- Closes the underside of a servo, over its circuit board. Datum: middle of the base, z up.
- Case above: 65 × 30, R3, inner sides at y ±13.1. Its lip stops this cover at z 9.8; a 0.8 mm gasket lies outside the lip.
- Four 2.5 mm screws at ±29.2, ±11.7 clamp the layers from below; heads 5 across, 2.5 high, each with an O-ring 2.5 × 0.6. Nothing may stand below z 0.
- Board: x −30 to 24, 23.4 wide, underside z 3.1, two corners cut away round the screws. Two screw heads, 3.8 across, hang to z 1.4 at (−8.5, ±8.9).
- Motor: 24.4 across at (18.2, 0), down to z 6.
- Lead's grommet: notch in the wall at x −32.5, 6.2 wide at the rim, floor z 6.4.
- IP67, −15 to 70 °C, knocks from stones.
- 30,000 a year.

This is a shallow box with corner pockets and a notch, so one shot of PA6-GF30 makes it complete. It parts at the gasket's seat, z 9.8, and the core steps down through the notch to form it.

The wall is 2 mm and the floor 1.5. The foot is bevelled and rounded R1. At each corner a recess 3 mm deep takes the screw head, which ends 0.5 mm inside the base. The O-ring sits in a counterbore 0.47 deep, so its 0.6 cord is squeezed by about a fifth.

The board's screw heads would touch the floor, so two pockets 0.6 deep give them room. A round relief clears the motor's can.

Four ribs, 1.6 wide, stand beside the board and reach 1.8 mm past the lip's edge into the case with about 0.13 mm a side. They centre the cover across its width before the screws go in. Up to z 9.8 each rib is joined to the wall: its draft alone would leave a slit behind it, 1.3 mm deep from the rim and at most 0.03 mm wide, which no mould steel can form.

The model, in build123d:

```python
"""Bottom cover."""

import math
from collections import namedtuple
from build123d import *

LENGTH = 65
WIDTH = 30
CORNER = 3
DRAFT = 0.75
WALL = 2
LEAD_IN = 0.3
CASE_Z0 = 10.4
CASE_SCREW_X, CASE_SCREW_Y = 29.2, 11.7
CASE_SCREWS = [(i * CASE_SCREW_X, j * CASE_SCREW_Y) for i in (-1, 1) for j in (-1, 1)]
CASE_SCREW_HOLE = 2.75
GASKET_GAP = 0.6
Ring = namedtuple("Ring", "cord seat_d depth")
CASE_RING = Ring(0.6, 4, 0.47)
Mesh = namedtuple("Mesh", "module pinion teeth shift pinion_d wheel_d z0 z1")
MESHES = [
    Mesh(0.3, 14, 42, 0.3, 4.95, 13, 40.4, 41.9),
    Mesh(0.3, 14, 48, 0.25, 4.9, 14.7, 42.3, 44.1),
    Mesh(0.4, 10, 35, 0.4, 5, 14.45, 39.7, 41.9),
    Mesh(0.5, 10, 34, 0.4, 6.25, 17.6, 35.9, 39.3),
    Mesh(0.6, 12, 35, 0.3, 8.7, 21.85, 30.5, 35.5),
]


def centre_distance(mesh):
    return mesh.module * (mesh.pinion + mesh.teeth) / 2


def polar(origin, distance, angle):
    return origin[0] + distance * math.cos(math.radians(angle)), origin[1] + distance * math.sin(math.radians(angle))


OUTPUT = (-19.5, 0)
HEADING = {4: 15.5, 3: -58.5, 2: 4, 1: 77.5}
AXIS = {5: OUTPUT}
for n in (4, 3, 2, 1):
    AXIS[n] = polar(AXIS[n + 1], centre_distance(MESHES[n]), HEADING[n])
HEADING[0] = -math.degrees(math.asin(AXIS[1][1] / centre_distance(MESHES[0])))
MOTOR = AXIS[0] = polar(AXIS[1], centre_distance(MESHES[0]), HEADING[0])
MOTOR_D, MOTOR_L, MOTOR_Z = 24.4, 30.8, 36.8
CORNER_BOSS_D = 5.4
CASE_SIDE = 1.9
BOTTOM_RIM_Z = CASE_Z0 - GASKET_GAP
FLOOR, FOOT_H, FOOT_INSET, FOOT_R, RECESS_R = 1.5, 3, 1.1, 1, 3
NOTCH_W, NOTCH_Z, NOTCH_DRAFT = 6.2, 6.4, 3
RIB_X, RIB_T, REGISTER_H, HEAD_POCKET_D, HEAD_POCKET_H = (-20, 1), 1.6, 1.2, 5.5, 0.6
BOARD_W = 23.4
BOARD_PLAY = 0.4
BOARD_SCREWS = [(-8.5, side * 8.9) for side in (-1, 1)]
UP = (Align.CENTER, Align.CENTER, Align.MIN)


def post(places, d, z0, z1, draft=DRAFT, mode=Mode.ADD):
    """Round bosses or cores, d across at z0, that narrow toward z1 by the draft."""
    r0, r1 = d / 2, d / 2 - abs(z1 - z0) * math.tan(math.radians(draft))
    with Locations(*[(x, y, min(z0, z1)) for x, y in places]):
        if draft:
            Cone(*((r0, r1) if z1 > z0 else (r1, r0)), abs(z1 - z0), align=UP, mode=mode)
        else:
            Cylinder(r0, abs(z1 - z0), align=UP, mode=mode)


def bore(places, d, z0, z1, lead_in=0.0):
    """Plain holes from their mouth at z0 to z1."""
    post(places, d, z0, z1, 0, Mode.SUBTRACT)
    if lead_in:
        post(places, d + 2 * lead_in, z0, z0 + math.copysign(lead_in, z1 - z0), 45, Mode.SUBTRACT)


def case_outline(z, inset=0.0):
    with BuildSketch(Plane.XY.offset(z)) as outline:
        RectangleRounded(LENGTH - 2 * inset, WIDTH - 2 * inset, CORNER - inset)
    return outline.sketch


def corner_outline(z, screw, r):
    """A patch that reaches r inward from a case screw, and outward past the case."""
    with BuildSketch(Plane.XY.offset(z)) as corner:
        with Locations(tuple(v + math.copysign(2, v) for v in screw)):
            RectangleRounded(2 * r + 4, 2 * r + 4, r)
    return corner.sketch


def notch_outline(grow=0.0):
    """The cable notch, seen from the end."""
    foot = NOTCH_W / 2 - (BOTTOM_RIM_Z - NOTCH_Z) * math.tan(math.radians(NOTCH_DRAFT))
    half = [(foot + grow, NOTCH_Z - grow), (NOTCH_W / 2 + grow, BOTTOM_RIM_Z + grow)]
    with BuildSketch(Plane.YZ.offset(-LENGTH / 2)) as notch:
        Polygon(*half, *[(-y, z) for y, z in reversed(half)], align=None)
    return notch.sketch


with BuildPart() as cover:
    # Wall, and bevelled foot with a recess at each screw
    extrude(case_outline(BOTTOM_RIM_Z), FOOT_H - BOTTOM_RIM_Z, taper=DRAFT)
    waist = (BOTTOM_RIM_Z - FOOT_H) * math.tan(math.radians(DRAFT))
    extrude(case_outline(FOOT_H, waist), -FOOT_H, taper=math.degrees(math.atan(FOOT_INSET / FOOT_H)))
    fillet(cover.edges().group_by(Axis.Z)[0], FOOT_R)
    for screw in CASE_SCREWS:
        loft([corner_outline(0, screw, RECESS_R), corner_outline(FOOT_H, screw, RECESS_R - 0.1)], ruled=True, mode=Mode.SUBTRACT)
    with BuildPart(mode=Mode.SUBTRACT):
        extrude(case_outline(BOTTOM_RIM_Z, WALL), FLOOR - BOTTOM_RIM_Z, taper=DRAFT)
        for screw in CASE_SCREWS:
            loft([corner_outline(FLOOR, screw, RECESS_R + FLOOR), corner_outline(FOOT_H + FLOOR, screw, RECESS_R + FLOOR - 0.1)], ruled=True, mode=Mode.SUBTRACT)
        post(CASE_SCREWS, CORNER_BOSS_D + 0.5, FOOT_H, BOTTOM_RIM_Z, mode=Mode.SUBTRACT)
        post([MOTOR], MOTOR_D + 0.8, BOTTOM_RIM_Z, MOTOR_Z - MOTOR_L - 0.5)
        post(BOARD_SCREWS, HEAD_POCKET_D, FLOOR, FLOOR - HEAD_POCKET_H, 30)
    # Ribs register in the middle case
    rib_y0, rib_y1 = BOARD_W / 2 + BOARD_PLAY, WIDTH / 2 - CASE_SIDE - 0.05
    with BuildSketch(Plane.XY.offset(FLOOR)):
        with Locations(*[(x, side * (rib_y0 + rib_y1) / 2) for x in RIB_X for side in (-1, 1)]):
            Rectangle(RIB_T, rib_y1 - rib_y0)
    extrude(amount=CASE_Z0 + REGISTER_H - FLOOR, taper=0.55)
    # Up to the rim they are joined to the wall, since their draft would leave a slit there
    with BuildSketch(Plane.XY.offset(FLOOR)):
        with Locations(*[(x, side * rib_y1) for x in RIB_X for side in (-1, 1)]):
            Rectangle(RIB_T, 1)
    extrude(amount=BOTTOM_RIM_Z - FLOOR, taper=0.55)
    chamfer(cover.edges().group_by(Axis.Z)[-1], LEAD_IN)
    extrude(notch_outline(), WALL + 0.5, mode=Mode.SUBTRACT)
    bore(CASE_SCREWS, CASE_SCREW_HOLE, FOOT_H, BOTTOM_RIM_Z)
    bore(CASE_SCREWS, CASE_RING.seat_d, FOOT_H, FOOT_H + CASE_RING.depth)

result = cover.part
```
